The floor of a printer's base carries its electrics and heated bed; 20 a year. Origin on the printer's axis, x right, y rearward, mm.
- Hangs under three slotted beams, centre lines 211 out, 120° apart, one in front. Stay within 221 at the sides and 340 toward the corners.
- Bed posts, M5: radius 178 at -40°, 80°, 200°; 20 N each.
- Supplies, M3 from below: 117 x 77 about (-20, 66); 55 apart in x about (-61, -50).
- Relay, M4: 47.6 apart in x about (-70, -125).
- 60 mm fan, M3: 50 square about (10, -55); it needs air.
- Host, M2.5: 49 x 58 about (23, -149). Controller, M2.5: (±30, ±76) and (-2, 2) about (94, -117).
- M3: (-90, -19.5), (-90, 12.5), (-113, -92), (-113, 27). M4 clips: (-127, -80), (-127.5, 45).
- Earth studs, M4: (-135, -140); (-80, -172) on each side.
- Light leads, 8 mm grommets: (-158, -181) on each side.

Earth studs and a bed on posts both call for metal, and one flat sheet can hold everything. I use 5052 aluminium, 3.04 mm thick. That gives an M3 thread six turns and an M4 thread four, enough for boards, fan and clips without loose nuts underneath.

The laser cuts the outline, the clearance holes and the fan's grille in one pass; only the nineteen threaded holes are drilled and tapped afterwards. At twenty a year this needs no tooling.

The outline is a triangle whose sides lie 217 mm from the axis, so it covers the beams' slots and stays 4 mm inside the limit. Its corners are cut at 300 and rounded. Nine holes of 3.6 mm, three on each beam's centre line, hold it up. Seven slots, 4 mm wide, let the fan breathe but keep fingers out. The sheet is anodised, and toothed washers at the earth studs bite through to the metal.

CAD program (build123d, mm):

```python
"""Floor plate."""

import math
from build123d import *

CELL = 20
R_RAIL = 310  # the plate's corners are cut 10 inside this
FACE = 226
WALL = 5
BEAM_OUT = FACE - WALL
BEAM_MID = BEAM_OUT - CELL / 2
PLATE = 3.04
FLOOR_SCREWS = (-120, 0, 120)
M4 = 4.5
M5 = 5.5
BED_EAR = 178
BED_EAR_ANGLES = (-40, 80, 200)
POSTS = [(BED_EAR * math.cos(math.radians(a)), BED_EAR * math.sin(math.radians(a))) for a in BED_EAR_ANGLES]
SUPPLY, SUPPLY_HOLES, SUPPLY_PITCH = (-20, 66), (117, 77), 9.5
LOGIC, LOGIC_HOLES, LOGIC_PITCH = (-61, -50), 55, 7.6
RELAY, RELAY_HOLES = (-70, -125), 47.6
BASE_FAN = (10, -55)
BASE_FAN_HOLES = 50
EARTH = (-135, -140)
SIDE_EARTH = (-80, -172)
LIGHT_LEADS = (-158, 30 - BEAM_MID)
BED_SOCKET = (-90, -3.5)
BED_SOCKET_HOLES = 32
BED_SOCKET_SCREWS = [(BED_SOCKET[0], BED_SOCKET[1] + s * BED_SOCKET_HOLES / 2) for s in (-1, 1)]
MAINS_WALL = 2
MAINS_BAY = -116
MAINS_BAYS = ((-95, LOGIC[1] - (LOGIC_PITCH + MAINS_WALL) / 2), (24, SUPPLY[1] + (SUPPLY_PITCH - MAINS_WALL) / 2))  # only the first figure of each is used here, to place two M3 holes
MAINS_SCREWS = [(MAINS_BAY + 3, y + 3) for y, _ in MAINS_BAYS]
BUNDLE_X = -138.5
BUNDLE_CLIPS = {7: -80, 6: 45}
HOST = (23, -149)
HOST_HOLES = (49, 58)
BOARD = (94, -117)
BOARD_POSTS = [(x, y) for x in (-30, 30) for y in (-76, 76)] + [(-2, 2)]
Z = Vector(0, 0, 1)
CUT, UP = Mode.SUBTRACT, (Align.CENTER, Align.CENTER, Align.MIN)
SIDES = [Rot(0, 0, a) for a in (0, 120, 240)]  # -y toward the beam


def at(point, way=Z, across=None):
    """A place whose z points along way."""
    return Location(Plane(point, x_dir=across, z_dir=way))


def boss(start, way, d, length, mode=Mode.ADD):
    with Locations(at(start, way)):
        Cylinder(d / 2, length, align=UP, mode=mode)


def bore(start, way, d, length):
    boss(start, way, d, length, CUT)


def grid(centre, pitch):
    return [(centre[0] + i * pitch[0] / 2, centre[1] + j * pitch[1] / 2) for i in (-1, 1) for j in (-1, 1)]


def pair(centre, pitch):
    return [(centre[0] + s * pitch / 2, centre[1]) for s in (-1, 1)]


def mirrored(points):
    return [*points, *((-x, y) for x, y in points[::-1])]


def turned(points, place):
    return [tuple((place * Pos(x, y)).position)[:2] for x, y in points]


def thrice(points):
    return [p for side in SIDES for p in turned(points, side)]


def flank(r, out):
    """The point of a corner at radius r on the plane that lies out from the middle."""
    return ((out - r / 2) / math.cos(math.radians(30)), r)


def clip_screw(d):
    """From the cable's axis to the screw of its nylon clip."""
    return d / 2 + 8


def outline(points, plane=Plane.XY, radius=0):
    with BuildSketch(plane) as shape:
        area = sum(a[0] * b[1] - a[1] * b[0] for a, b in zip(points, [*points[1:], points[0]]))
        Polygon(*(points if area > 0 else points[::-1]), align=None)
        if radius:
            fillet(shape.vertices(), radius)
    return shape.sketch


def sheet_edge(out, reach):
    """A triangle of apothem out, its corners cut off at radius reach."""
    return thrice(mirrored([flank(reach, out)]))


FLOOR_TAPS = {2.5: grid(HOST, HOST_HOLES) + turned(BOARD_POSTS, Pos(*BOARD)), 3: grid(BASE_FAN, (BASE_FAN_HOLES,) * 2) + BED_SOCKET_SCREWS + MAINS_SCREWS,
              4: [(BUNDLE_X + clip_screw(d), y) for d, y in BUNDLE_CLIPS.items()]}


def floor_plate_cut():
    with BuildSketch() as plate:
        add(outline(sheet_edge(BEAM_MID + 6, R_RAIL - 10), radius=8))
        with Locations(*thrice([(x, -BEAM_MID) for x in FLOOR_SCREWS]), *grid(SUPPLY, SUPPLY_HOLES), *pair(LOGIC, LOGIC_HOLES)):
            Circle(3.6 / 2, mode=CUT)
        with Locations(*POSTS):
            Circle(M5 / 2, mode=CUT)
        with Locations(*pair(RELAY, RELAY_HOLES), EARTH, *thrice([SIDE_EARTH])):
            Circle(M4 / 2, mode=CUT)
        with Locations(*thrice([LIGHT_LEADS])):
            Circle(4, mode=CUT)  # leads of the floor lights
        for k in range(-3, 4):
            with Locations((BASE_FAN[0], BASE_FAN[1] + 7.5 * k)):
                SlotOverall(round(2 * math.sqrt(27 ** 2 - (7.5 * k) ** 2)), 4, mode=CUT)
    return plate.sketch


with BuildPart() as plate:
    extrude(floor_plate_cut(), PLATE)
    for d, spots in FLOOR_TAPS.items():
        for spot in spots:
            bore((*spot, 0), Z, d, PLATE)

result = plate.part
```
